- Stationary wear face of a jaw crusher, 120 a year. Heights are from the flat wall behind it, other sizes from its centre.
- The moving jaw's teeth run lengthwise, with crests at 0, ±130, ±260 and ±390 mm across. Crests are rounded 25 mm, flanks lean 25°, valleys are 60 mm deep. At the tightest setting crests come to height 120 mm, and low edges beyond ±478 mm to 158 mm. Leave 50 mm opposite each crest.
- A straight ledge and wedge meet the wall at ±784 mm lengthwise, lean inward 15° and reach 60 mm high.
- Cheek plates stand at ±527.5 mm; keep at least 5 mm clear.
- Worst load: 2,500 kN on 100 by 50 mm.
- Its lower half wears fastest; use both halves.
- Lifting tools enter from the front, plate on the wall. Their T head, 50 by 24 by 15 mm, turns a quarter.
- Pinch bars shift its ends. Grit and rain.

Rock must be bent between the moving crests, so this plate's valleys lie opposite them at 130 mm pitch, which makes eight teeth. Valley floors at 70 mm leave the required 50 mm.

Sand casting forms the teeth and pockets together. Cast 34CrNiMo6 is tough and hardens deeply, which suits teeth up to 141 mm thick.

The worst patch carries 500 MPa. Pockets therefore lie under the valleys only, and each tooth stands on a 50 mm rib or the wider rim.

Both ends are alike, so the plate can be turned when its lower half is worn. Four 15° pads at each end meet the ledge or wedge; the centre block stays 6.4 mm clear at the pad tops and holds two bar recesses.

Four slots, 70 by 30 mm, pass the T head into 20 mm deep pockets, where it turns with 5 mm to spare behind it. The width of 1,040 mm leaves 7.5 mm at each cheek.

CAD program (FreeCAD, mm):

```python
"""Fixed jaw plate."""

import FreeCAD as App
import Part
from FreeCAD import Vector
from math import asin, degrees, radians, sin, tan

FIXED_LENGTH = 1520
WIDTH = 1040
PARTING_Z, DRAFT = 22, 1.5  # the mould parts just past the pocket floors
CAST_R = 4
PITCH = 130
FIXED_TEETH = 8
CREST_Z, CREST_R = 130, 25
ROOT_Z, ROOT_R = 70, 20
FLANK_ANGLE = 25
RUN_OUT, FALL = 320, 10  # the face curves down toward each end
EDGE_Z, EDGE_SLOPE, EDGE_R = 142, 7, 6  # flat-topped edge teeth of the fixed plate
LIP_Z = 92
PAD_OUT, PAD_HEIGHT, PAD_FILLET = 24, 54, 3
PAD_BEVEL = 15  # greased at fitting, so that the wedge draws the plate to the wall
RELIEF_Y = (140, 370)  # gaps beside the pads
RELIEF_WIDTH, RELIEF_R = 46, 10
CENTRE_OUT = 4  # left as cast, clear of the wedge
RECESS_WIDTH, RECESS_HEIGHT, RECESS_DEPTH = 60, 30, 20
RECESS_PITCH, RECESS_Z = 120, 27
RECESS_R, RECESS_DRAFT = 12, 15
POCKET_X = (330, 590)  # rows on each side of the solid middle band that takes the risers
POCKET_LENGTH, POCKET_WIDTH, POCKET_DEPTH = 200, 80, 20
POCKET_R, POCKET_FILLET, POCKET_DRAFT = 25, 10, 10
SLOT_LENGTH, SLOT_WIDTH = 70, 30
SLOT_X = 550
ORIGIN = Vector(0, 0, 0)
X_AXIS, Y_AXIS, Z_AXIS = Vector(1, 0, 0), Vector(0, 1, 0), Vector(0, 0, 1)


def outline(corners):
    """Closed wire around (point, radius) corners."""
    rounds = []
    for i, (point, radius) in enumerate(corners):
        back = (corners[i - 1][0] - point).normalize()
        ahead = (corners[(i + 1) % len(corners)][0] - point).normalize()
        half = back.getAngle(ahead) / 2
        reach = radius / tan(half)
        middle = point + (back + ahead).normalize() * (radius / sin(half) - radius)
        rounds.append((point + back * reach, middle, point + ahead * reach))
    edges = []
    for i, (start, middle, end) in enumerate(rounds):
        last = rounds[i - 1][2]
        if last.distanceToPoint(start) > 1e-6:
            edges.append(Part.LineSegment(last, start).toShape())
        if corners[i][1]:
            edges.append(Part.Arc(start, middle, end).toShape())
    return Part.Wire(edges)


def drafted_block(length, width, radius, height, taper):
    """Block on the XY plane, centred on the origin, that narrows upward by the taper."""
    wires = []
    for z in (0, height):
        inset = z * tan(radians(taper))
        x, y = length / 2 - inset, width / 2 - inset
        r = radius - inset if radius else 0
        wires.append(outline([(Vector(sx * x, sy * y, z), r) for sx, sy in ((-1, -1), (1, -1), (1, 1), (-1, 1))]))
    return Part.makeLoft(wires, True, True)


def parted_block(length, width, radius, taper):
    """Block drafted both ways from the parting plane."""
    upper = drafted_block(length, width, radius, ROOT_Z, taper)
    lower = upper.mirror(ORIGIN, Z_AXIS)
    return upper.fuse(lower).removeSplitter().translated(Vector(0, 0, PARTING_Z))


def round_floor(block, depth, radius):
    """Fillet the edges of a block at the given depth."""
    return block.makeFillet(radius, [e for e in block.Edges if e.CenterOfMass.z > depth - 0.01])


def valleys(count):
    """Corners of the round-rooted vees between the teeth, from +y to -y."""
    apex = ROOT_Z + ROOT_R - ROOT_R / sin(radians(FLANK_ANGLE))
    flank = tan(radians(FLANK_ANGLE))
    half = (CREST_Z - apex) * flank
    outer = (count - 1) / 2 * PITCH
    corners = []
    for i in range(count):
        y = outer - i * PITCH
        corners += [
            (Vector(0, y + half, CREST_Z), CREST_R),
            (Vector(0, y, apex), ROOT_R),
            (Vector(0, y - half, CREST_Z), CREST_R),
        ]
    # the outermost flanks end on the sloping tops of the edge teeth
    slope = tan(radians(EDGE_SLOPE))
    half = (EDGE_Z - (WIDTH / 2 - outer) * slope - apex) * flank / (1 - slope * flank)
    corners[0] = (Vector(0, outer + half, apex + half / flank), CREST_R)
    corners[-1] = (Vector(0, -outer - half, apex + half / flank), CREST_R)
    return corners


def wall_rims(part, axis, above):
    """The edges of the two outermost faces along an axis, from a height up."""
    walls = sorted(part.Faces, key=lambda f: f.CenterOfMass.dot(axis))
    return [e for e in walls[0].Edges + walls[-1].Edges if above <= e.CenterOfMass.z <= EDGE_Z]


def toothed_slab(section, length, side_r):
    """The tooth section, run along the plate and trimmed to its drafted sides and ends."""
    level = length / 2 + PAD_OUT - RUN_OUT
    fall_r = (RUN_OUT**2 + FALL**2) / (2 * FALL)
    middle = section.translated(Vector(-level, 0, 0)).extrude(Vector(2 * level, 0, 0))
    run_out = section.translated(Vector(level, 0, 0)).revolve(
        Vector(level, 0, -fall_r), Y_AXIS, degrees(asin(RUN_OUT / fall_r))
    )
    slab = middle.multiFuse([run_out, run_out.mirror(ORIGIN, X_AXIS)]).removeSplitter()
    trim = drafted_block(length, WIDTH, 0, EDGE_Z, DRAFT).translated(Vector(0, 0, PARTING_Z))
    slab = slab.common(trim).removeSplitter()
    slab = slab.makeFillet(side_r, wall_rims(slab, Y_AXIS, LIP_Z - FALL))
    return slab.makeFillet(CAST_R, wall_rims(slab, X_AXIS, PARTING_Z + CAST_R))


def seat_slab(length, pad_out=PAD_OUT):
    """The plate up to the top of its wedge pads and centre blocks."""
    end = length / 2
    slab = parted_block(2 * (end + pad_out + CAST_R), WIDTH, 0, DRAFT)
    relief = parted_block(2 * pad_out, RELIEF_WIDTH, RELIEF_R, -DRAFT)
    centre = parted_block(RELIEF_WIDTH, 2 * RELIEF_Y[0], 0, -DRAFT)
    for to_end in (1, -1):
        for y in RELIEF_Y:
            for side in (1, -1):
                slab = slab.cut(relief.translated(Vector(to_end * (end + pad_out), side * y, 0)))
        slab = slab.cut(centre.translated(Vector(to_end * (end + CENTRE_OUT + RELIEF_WIDTH / 2), 0, 0)))

    top = PAD_HEIGHT + PAD_FILLET
    half_profile = [
        (end + pad_out, 0, 0),
        (end + pad_out - PAD_HEIGHT * tan(radians(PAD_BEVEL)), PAD_HEIGHT, 0),
        (end - (PAD_HEIGHT - PARTING_Z) * tan(radians(DRAFT)), PAD_HEIGHT, PAD_FILLET),
        (end - (top - PARTING_Z) * tan(radians(DRAFT)), top, 0),
    ]
    corners = [(Vector(x, -WIDTH, z), r) for x, z, r in half_profile]
    corners += [(Vector(-x, -WIDTH, z), r) for x, z, r in reversed(half_profile)]
    profile = Part.Face(outline(corners))
    return slab.common(profile.extrude(Vector(0, 2 * WIDTH, 0))).removeSplitter()


def back_pockets(teeth):
    pocket = drafted_block(POCKET_LENGTH, POCKET_WIDTH, POCKET_R, POCKET_DEPTH, POCKET_DRAFT)
    pocket = round_floor(pocket, POCKET_DEPTH, POCKET_FILLET)
    return [
        pocket.translated(Vector(side * x, (i - (teeth - 2) / 2) * PITCH, 0))
        for x in POCKET_X
        for side in (1, -1)
        for i in range(teeth - 1)
    ]


def bar_recesses(length):
    """The room of the two recesses in the end toward +x."""
    recess = drafted_block(RECESS_HEIGHT, RECESS_WIDTH, RECESS_R, RECESS_DEPTH, RECESS_DRAFT)
    recess = round_floor(recess, RECESS_DEPTH, CAST_R)
    mouth = min(recess.Faces, key=lambda f: f.CenterOfMass.z)
    recess = recess.fuse(mouth.extrude(Vector(0, 0, -CAST_R)))
    recess = recess.rotated(ORIGIN, Y_AXIS, -90)
    return [
        recess.translated(Vector(length / 2 + CENTRE_OUT, side * RECESS_PITCH / 2, RECESS_Z))
        for side in (1, -1)
    ]


def lifting_slots(teeth):
    slot = parted_block(SLOT_LENGTH, SLOT_WIDTH, SLOT_WIDTH / 2, -DRAFT)
    y = (teeth - 4) * PITCH / 2
    return [slot.translated(Vector(sx * SLOT_X, sy * y, 0)) for sx in (1, -1) for sy in (1, -1)]


def jaw_plate(section, length, teeth, side_r):
    plate = toothed_slab(section, length, side_r).fuse(seat_slab(length)).removeSplitter()
    plate = plate.cut(back_pockets(teeth))
    recesses = bar_recesses(length)
    plate = plate.cut(recesses + [r.rotated(ORIGIN, Z_AXIS, 180) for r in recesses])
    plate = plate.cut(lifting_slots(teeth))
    return plate.removeSplitter()


side = WIDTH / 2
section = Part.Face(outline(
    [(Vector(0, -side, 0), 0), (Vector(0, side, 0), 0), (Vector(0, side, EDGE_Z), 0)]
    + valleys(FIXED_TEETH - 1)
    + [(Vector(0, -side, EDGE_Z), 0)]
))

result = jaw_plate(section, FIXED_LENGTH, FIXED_TEETH, EDGE_R)
Part.show(result)
```
